- Holds an air regulator on the front of a lifting carriage and a valve terminal behind it.
- Datum: the middle of the panel. The carriage has a 220 mm wide window there, with a steel upright on each side. Tapped M6 holes lie at ±180 across and ±50 up.
- Regulator, 0.45 kg, in front: M5 at ±30 across, 45 up.
- Terminal, 1.4 kg, behind and inside the window: M5 at ±93 across, ±64 up.
- Both have 7 mm ears and M5 × 16 screws; neither screw may touch the other unit.
- Room: a wiring duct starts 240 mm to one side, and a pipe clamp 82 mm below. The window's top is 145 mm up; leave 50 mm open under it for hoses.
- Moves with the lift at 0.38 m/s; five a year.

The two units share one plate, front and back, so it has to bridge the window and take threads from both faces. At 430 × 150 mm it reaches both uprights, stays 25 mm short of the duct, clears the pipe clamp by 7 mm and leaves 70 mm open above for hoses.

It is laser-cut from 6061-T6, 9.53 mm thick. An M5 × 16 screw through a 7 mm ear enters 9 mm: nearly two diameters of thread in aluminium, and no tip comes out against the other unit. In this size the plate weighs 1.7 kg, about a third of steel, which helps a part that the lift carries.

Four 6.6 mm holes take the M6 screws. The six M5 threads are made in a drilling jig before painting.

The model, in build123d:

```python
"""Valve panel."""

from math import radians, tan
from typing import NamedTuple
from build123d import *

X, Y, Z = (1, 0, 0), (0, 1, 0), (0, 0, 1)
NZ = (0, 0, -1)
STOUT = 9.53
G18 = (9.728, 0.907)
PITCH = {3: 0.5, 4: 0.7, 5: 0.8, 6: 1, 8: 1.25, 10: 1.5, 12: 1.75, 16: 2, G18[0]: G18[1]}
TAP_DRILL = {4: 3.3, 5: 4.2, 6: 5, 8: 6.8, 10: 8.5, 12: 10.2, 16: 14, G18[0]: 8.8}
CLEAR = {4: 4.5, 5: 5.5, 6: 6.6, 8: 9, 10: 11, 12: 13.5, 16: 17.5, 20: 22}
PANEL_W = 430
PANEL_H = 150
PANEL_SCREWS = (360, 100)
REGULATOR_UP = 45
REGULATOR_SCREWS = (60, 0)
TERMINAL_SCREWS = (186, 128)


class Holes(NamedTuple):
    """Holes of one size in one face. kind: cut (with the outline), drilled, tapped or reamed."""
    kind: str
    d: float
    points: list
    along: tuple
    depth: float
    sink: float = 0
    blind: bool = False

    @property
    def core(self):
        return TAP_DRILL[self.d] if self.kind == "tapped" else self.d

    @property
    def drilled_depth(self):
        return self.depth + 3 * PITCH.get(self.d, 1) if self.blind else self.depth


def at(x=0, y=0, z=0, up=Z, right=None):
    """A place: its origin, and where its own z and x point."""
    return Plane((x, y, z), right or (Y if up[0] and not up[1] else Z if up[0] else X), up).location


def grid(pitches, centre=(0, 0)):
    """The corners of a rectangle; two points if one pitch is 0."""
    across, up = (sorted({-p / 2, p / 2}) for p in pitches)
    return [(centre[0] + u, centre[1] + v) for v in up for u in across]


def through(kind, d, points, thickness, sink=0):
    """Holes through a flat piece, from its top face."""
    return Holes(kind, d, [(x, y, thickness) for x, y in points], NZ, thickness, sink)


def drill(*sets):
    """Cuts holes into the part that is being built."""
    for holes in sets:
        up = tuple(-a for a in holes.along)
        with Locations(*[at(*p, up=up) for p in holes.points]):
            Cylinder(holes.d / 2, holes.depth, align=HANGING, mode=Mode.SUBTRACT)
            if holes.sink:
                Cone(holes.d / 2, holes.sink / 2, (holes.sink - holes.d) / 2, align=HANGING, mode=Mode.SUBTRACT)
            if holes.blind:
                Cylinder(holes.core / 2, holes.drilled_depth, align=HANGING, mode=Mode.SUBTRACT)
                with Locations((0, 0, -holes.drilled_depth)):
                    Cone(0, holes.core / 2, holes.core / 2 / tan(radians(59)), align=HANGING, mode=Mode.SUBTRACT)


HANGING = (Align.CENTER, Align.CENTER, Align.MAX)
VALVE_PANEL_HOLES = [through("drilled", CLEAR[6], grid(PANEL_SCREWS), STOUT),
                     through("tapped", 5, grid(REGULATOR_SCREWS, (0, REGULATOR_UP)) + grid(TERMINAL_SCREWS), STOUT)]
w = PANEL_W
h = PANEL_H
thickness = STOUT
holes = VALVE_PANEL_HOLES
r = 6

with BuildPart() as plate:
    with BuildSketch():
        RectangleRounded(w, h, r)
    extrude(amount=thickness)
    drill(*holes)

result = plate.part
```
